This fixed ring joins a robot's base to the strain-wave reducer of its vertical first axis; 150 are needed a year. Heights count from the base's top face, which has a 104 mm bore, open below, and eight M5 threads on a 133 mm circle. The reducer's fixed toothed ring, 70 mm across with twelve M3 threads on 62 mm, ends at −13.5; its turning outer ring, 90 mm across, reaches down to +1, and the heads of its twelve M3 screws to −2. A 30 mm hollow shaft passes through and needs a floating 30 × 42 × 7 bearing and a 30 × 40 × 4 grease seal, above a pulley that starts at −27.5. The turning shoulder's underside is at +17.5. Its stop lug, 12 mm wide at 54 mm radius, reaches down to +7 and sweeps ±171°. It meets a steel block, 28 wide and 14 high, between radii 47.5 and 71 at the rear, top at +16. Peak torque is 73 N m, tilting moment about 110 N m.

The ring must hold reducer and shaft bearing on one axis, so it is turned, from 6061. The 70 mm reducer seat and the 42.02 mm bearing seat are both open to the top and can be bored in one clamping.

A 103.9 mm pilot, 22 long, enters the base, and a 150 × 16 flange takes eight sunk M5 screws. Twelve M3 screws come up through an 8.5 mm floor; peak torque puts 73 / (12 × 0.031) = 196 N on each.

The bearing seat is 7.6 deep, which leaves 0.6 mm for a wave washer. The seal sits below it, in a boss that ends 1.5 mm above the pulley.

The upper bore is 91.6 mm, 0.8 clear of the turning ring. The lug runs in a milled groove 13 wide and 10 deep, 1 mm below its tip. Only 1.7 mm of wall is left inside the groove, and 1 mm between it and the M5 screws' counterbores, but the stop force goes into the block's pocket.

CAD program (build123d, mm):

```python
"""J1 ring. z = 0 lies 212 mm below the base's top face, and the rear is toward -x."""

import math
from typing import NamedTuple
from build123d import *

RANGE = {"J1": (-170, 170), "J2": (-65, 160), "J3": (-216, 36), "J4": (-200, 200), "J5": (-225, 45), "J6": (-360, 360)}
LEAD = 0.5
FLOAT = 0.6
BOND = 0.02
PITCH = {2.5: 0.45, 3: 0.5, 4: 0.7, 5: 0.8, 6: 1, 8: 1.25}
CLEAR = {2.5: 2.9, 3: 3.4, 4: 4.5, 5: 5.5, 10: 11}


class Reducer(NamedTuple):
    """Hat-type strain-wave unit with crossed-roller bearing. Its brim lies on z = 0 and its circular spline ends at z = length."""
    size: str
    d: float
    length: float
    ring: float
    race: float
    ring_pcd: float
    ring_screw: float
    spline_d: float
    spline_pcd: float
    screws: int
    teeth_d: float
    bore: float
    key: float
    ratio: int
    grams: tuple  # flexspline, output bearing, circular spline, wave generator

    @property
    def mouth(self):
        return self.teeth_d + 2


R1 = Reducer("20 hollow shaft", 90, 33.5, 19, 76, 84, 3, 70, 62, 12, 51, 21, 0, 50, (70, 235, 470, 285))
BEARING = {"688": (8, 16, 5), "698": (8, 19, 6), "6901": (12, 24, 6), "6002": (15, 32, 9), "6804": (20, 32, 7), "6806": (30, 42, 7), "6808": (40, 52, 7)}
SEAL = {"J1": (30, 40, 4), "J2": (18, 26, 4), "J3": (15, 21, 3), "J4": (20, 26, 4), "J5": (12, 18, 3), "J6": (12, 18, 3)}
STOP_PIN = {"J1": (12, 20), "J2": (12, 40), "J3": (8, 28)}  # J1's is the shank of its lug
STOP_DEPTH = {"J1": 10, "J2": 14, "J3": 12}
STOP_PLAY = 1
STOP_BLOCK = (47.5, 71, 14, 14)
COLUMN_TOP = 212
BASE_BORE = 104
BASE_FLANGE = 15
RING_D, RING_TOP, RING_HOLE_Z, RING_HOLE_D = 150, 228, 217, 5
RING_PCD, RING_FLOOR, RING_PLAY, J1_STOP_R = 133, 8.5, 0.1, 54
J1_BRIM = 232
J1_SPLINE = J1_BRIM - R1.length
SPOT_D, SPOT_DEEP, SPOT_OFF = 2, 1, 4  # the zero marks, one on this ring and one on the shoulder: width, depth, and distance from the edge


def polar(r, angle):
    return r * math.cos(math.radians(angle)), r * math.sin(math.radians(angle))


def circle_of(pcd, count, start=None):
    """A bolt circle that straddles the axes."""
    return [polar(pcd / 2, (180 / count if start is None else start) + 360 * k / count) for k in range(count)]


def level(z, way=1):
    """A face that looks up, or down; its x is X."""
    return Plane((0, 0, z), (1, 0, 0), (0, 0, way))


def flank(y, way=None, x=0, z=0):
    """A face that looks along Y, outward unless way says otherwise; its x is X, and its y is Z on the right (-Y) side."""
    return Plane((x, y, z), (1, 0, 0), (0, way or math.copysign(1, y), 0))


def end(x, way=1):
    """A face that looks along X; its y is Z."""
    return Plane((x, 0, 0), (0, way, 0), (way, 0, 0))


def polygon(points, plane=Plane.XY, radius=0):
    with BuildSketch(plane) as sketch:
        area = sum(a[0] * b[1] - b[0] * a[1] for a, b in zip(points, points[1:] + points[:1]))
        Polygon(*(points if area > 0 else points[::-1]), align=None)
        if radius:
            fillet(sketch.vertices(), radius)
    return sketch.sketch


def box(x0, x1, y0, y1, plane=Plane.XY, radius=0):
    return polygon([(x0, y0), (x1, y0), (x1, y1), (x0, y1)], plane, radius)


def chamfered(profile):
    """Corners (r, z) or (r, z, chamfer) of a turned outline, as plain points."""
    points = []
    for before, corner, after in zip(profile[-1:] + profile[:-1], profile, profile[1:] + profile[:1]):
        for other in (before, after) if len(corner) > 2 else ():
            share = corner[2] / math.dist(corner[:2], other[:2])
            points.append((corner[0] + (other[0] - corner[0]) * share, corner[1] + (other[1] - corner[1]) * share))
        points += [corner] if len(corner) == 2 else []
    return points


def turned(profile, plane=Plane.XY):
    with BuildPart() as part:
        revolve(polygon(chamfered(profile), Plane.XZ), Axis.Z)
    return part.part if plane is Plane.XY else plane.location * part.part


class Holes(NamedTuple):
    """Round cuts at spots of a face, into the metal. kind: drill, tap (through), blind (tapped), ream, dowel (blind, reamed), seat (bored H7) or pocket."""
    plane: Plane
    spots: list
    d: float
    depth: float
    kind: str = "drill"
    above: float = 0

    @property
    def drilled(self):
        """Diameter and full depth of the drill."""
        if self.kind in ("tap", "blind"):
            return round(self.d - PITCH[self.d], 2), self.depth + (3 * PITCH[self.d] if self.kind == "blind" else 0)
        return round(self.d - 0.2, 1) if self.kind in ("ream", "dowel") else self.d, self.depth

    def places(self, lift=0):
        return [self.plane.location * Pos(x, y, lift) for x, y in self.spots]


def seat(plane, d, depth):
    return Holes(plane, [(0, 0)], d, depth, "seat")


def bearing_bore(name):
    return BEARING[name][1] + BOND


def zero_spot(plane, x, y):
    """One of the two spots that stand in line when an axis is at zero."""
    return Holes(plane, [(x, y)], SPOT_D, SPOT_DEEP, above=1)


def pocket(plane, d, depth, spots=((0, 0),), above=0):
    return Holes(plane, list(spots), d, depth, "pocket", above)


def cut(*patterns):
    """Cuts hole patterns out of the piece that is being built."""
    for holes in patterns:
        r, (core, deep) = holes.d / 2, holes.drilled
        wall = [(r + LEAD, 0), (r, -LEAD)] if holes.kind in ("seat", "ream") else [(r, holes.above)]
        point = (0, -deep - core / 2 * math.tan(math.radians(20)))
        floor = {"blind": [(core / 2, -holes.depth), (core / 2, -deep), point], "dowel": [point]}.get(holes.kind, [(0, -holes.depth)])
        tool = turned([(0, holes.above), *wall, (r, -holes.depth), *floor])
        add([place * tool for place in holes.places()], mode=Mode.SUBTRACT)


class Groove(NamedTuple):
    """The arc that a stop pin runs in."""
    plane: Plane
    r: float
    start: float
    stop: float
    width: float
    depth: float


def groove_floor(groove):
    with BuildSketch(groove.plane.offset(-groove.depth)) as sketch:
        with BuildLine():
            path = CenterArc((0, 0), groove.r, groove.start, groove.stop - groove.start)
        SlotArc(path, groove.width)
    return sketch.sketch


def cut_groove(groove):
    extrude(groove_floor(groove), groove.depth, dir=groove.plane.z_dir, mode=Mode.SUBTRACT)


RIGHT, LEFT = -1, 1
BASE_TOP = {
    "pilot bore": seat(level(COLUMN_TOP), BASE_BORE, BASE_FLANGE + 6),
    "ring screws": Holes(level(COLUMN_TOP), circle_of(RING_PCD, 8), 5, 10, "blind")}


def shifted(plane, x, y=0, turn=0):
    return Plane(plane.location * Pos(x, y) * Rot(0, 0, turn))


RING_UNDER = J1_SPLINE - RING_FLOOR
RING_BOSS = RING_UNDER - SEAL["J1"][2]
RING_STEP, RING_SEAT = J1_BRIM - R1.ring - 5, J1_SPLINE - BEARING["6806"][2] - FLOAT
RING = [(SEAL["J1"][1] / 2, RING_BOSS, LEAD), (25, RING_BOSS, LEAD), (25, RING_UNDER), ((BASE_BORE - RING_PLAY) / 2, RING_UNDER, 1), ((BASE_BORE - RING_PLAY) / 2, COLUMN_TOP), (RING_D / 2, COLUMN_TOP, LEAD),
        (RING_D / 2, RING_TOP, LEAD), (R1.d / 2 + 0.8, RING_TOP, LEAD), (R1.d / 2 + 0.8, RING_STEP), (R1.spline_d / 2, RING_STEP, LEAD), (R1.spline_d / 2, J1_SPLINE),
        (bearing_bore("6806") / 2, J1_SPLINE, LEAD), (bearing_bore("6806") / 2, RING_SEAT), (18.5, RING_SEAT), (18.5, RING_UNDER), (SEAL["J1"][1] / 2, RING_UNDER)]
RING_SINK = 8
RING_HOLES = {
    "counterbores": pocket(level(RING_TOP), 10, RING_SINK, BASE_TOP["ring screws"].spots),
    "ring screws": Holes(level(RING_TOP - RING_SINK), BASE_TOP["ring screws"].spots, CLEAR[5], RING_TOP - RING_SINK - COLUMN_TOP),
    "reducer screws": Holes(level(J1_SPLINE), circle_of(R1.spline_pcd, R1.screws), CLEAR[3], RING_FLOOR)}
RING_MARKS = [Holes(flank(way * RING_D / 2, z=RING_HOLE_Z), [(0, 0)], RING_HOLE_D, 8, "dowel") for way in (RIGHT, LEFT)]
RING_SPOT = zero_spot(end(-RING_D / 2, -1), 0, RING_TOP - SPOT_OFF)
J1_GROOVE = Groove(level(RING_TOP), J1_STOP_R, -RANGE["J1"][1], RANGE["J1"][1], STOP_PIN["J1"][0] + STOP_PLAY, STOP_DEPTH["J1"])
BLOCK_SEAT = shifted(level(RING_TOP - STOP_BLOCK[3]), 0, 0, 180)


def block_outline(play=0, plane=Plane.XY):
    inner, outer, half, _ = STOP_BLOCK
    return box(inner + play / 2, outer - play / 2, play / 2 - half, half - play / 2, plane, 4.5 - play / 2)


def lift(place, z, turn=0):
    return place * Pos(0, 0, z) * Rot(0, 0, turn)


with BuildPart() as part:
    add(turned(RING))
    cut(*RING_HOLES.values(), *RING_MARKS, RING_SPOT)
    cut_groove(J1_GROOVE)
    extrude(block_outline(plane=BLOCK_SEAT), STOP_BLOCK[3], mode=Mode.SUBTRACT)

result = part.part
```
